A sensor turret that plugs into a drone's back needs a floor to close its base, hold its servo and carry its contacts.

Datum: the turret's pan axis, z = 0 on the drone's seat; y rearward, mm.
- Base, inside: half-width 13.4, y -13.4 to 24.4, corners about R13 in front and R4 behind.
- Three 1.7 mm screws from below at (±8.6, 15) and (0, -9.2). The base's bosses end at z 1.2.
- Servo: x ±4.1, y 6 to 22, z -10.6 to 4.4. Lugs at both ends, 6 wide, have their undersides at z 1.2; the base presses the servo down. It turns with up to 0.022 N m, and its pinion, of 4.5 pitch radius at (0, 10), drives the turret head's gear on the pan axis.
- Contact block: 5.1 x 7.6, centred at (8.8, 3), glued in, reaching through to pins below.
- Two latch tabs in the base's side walls, y -2.3 to 8.3, must move 0.8 inward.
- The opening in the drone: x ±12.3, y -12.3 to 23.3.
- 60,000 a year, outdoors.

The floor is a flat ABS plate, 1.2 mm thick, so the servo's lugs and the base's bosses both rest on its upper face. It is injection moulded and parts at that face. Its edge stays 0.15 mm inside the base's walls at the front and sides, and 0.7 mm at the rear.

The servo's torque is a side load of 0.022 N m / 4.5 mm = 4.9 N on its pinion's teeth. They mesh at y 5.5, so it falls almost wholly on the servo's front end. A sleeve with 1.1 mm walls takes it. The sleeve reaches 3 mm below the plate, fits the servo with 0.05 to 0.12 mm of play, and is open below because the servo goes on down. Its rear wall still passes the drone's opening.

Beside each latch tab the plate's edge steps in to x 12.4. That leaves the tab 1.0 mm to move, against the 0.8 mm that it needs. The contact block has its own close hole with 0.05 mm a side, so the hole places the pads over their pins while the glue sets.

The model, in CadQuery:

```python
"""Turret floor."""

import cadquery as cq

WALL = 1.2
THIN = 1.1
CLEAR = 1.9
BASE = [(14.5, -14.5, 14.4), (14.5, 25.5, 5)]
TAB_Y = (-2.3, 8.3)
SERVO_BOX = (4.1, 6, 22)
FLOOR_SCREWS = [(8.6, 15), (-8.6, 15), (0, -9.2)]
PLUG_AT = (8.8, 3)
PLUG_SIZE = (5.1, 7.6)


def servo_pocket(wall):
    """The slightly flared servo box, grown outward by wall."""
    half, y0, y1 = SERVO_BOX
    over = 0 if wall else 0.1

    def section(z, grow):
        outline = (
            cq.Sketch()
            .rect(2 * (half + grow), y1 - y0 + 2 * grow)
            .vertices()
            .fillet(0.4 + grow)
            .reset()
        )
        return outline.moved(cq.Location(cq.Vector(0, (y0 + y1) / 2, z)))

    return (
        cq.Workplane("XY")
        .placeSketch(section(-3 - over, 0.05 + wall), section(WALL + over, 0.12 + wall))
        .loft(ruled=True)
    )


# floor plate, inset from the turret's outline
inset = THIN + 0.15
(half_width, front, front_r), (_, back, back_r) = BASE
outline = (
    cq.Sketch()
    .rect(2 * (half_width - inset), back - front - 2 * inset)
    .vertices("<Y")
    .fillet(front_r - inset)
    .reset()
    .vertices(">Y")
    .fillet(back_r - inset)
    .reset()
)
floor = (
    cq.Workplane("XY", origin=(0, (front + back) / 2, 0))
    .placeSketch(outline)
    .extrude(WALL)
)

# side notches for the tabs, and the straight back edge
notches = (
    cq.Workplane("XY", origin=(0, sum(TAB_Y) / 2, -1))
    .pushPoints([(14.2, 0), (-14.2, 0)])
    .rect(3.6, TAB_Y[1] - TAB_Y[0] + 1)
    .extrude(3)
)
back_trim = cq.Workplane("XY").box(32, 10, 6).translate((0, back - 1.8 + 5, 0))
floor = floor.cut(notches).cut(back_trim)

# servo pocket
floor = floor.union(servo_pocket(THIN)).cut(servo_pocket(0))

# plug opening and screw holes
plug = (
    cq.Workplane("XY", origin=(*PLUG_AT, -1))
    .rect(PLUG_SIZE[0] + 0.1, PLUG_SIZE[1] + 0.1)
    .extrude(3)
)
screws = (
    cq.Workplane("XY", origin=(0, 0, -1))
    .pushPoints(FLOOR_SCREWS)
    .circle(CLEAR / 2)
    .extrude(3)
)

result = floor.cut(plug).cut(screws)
```
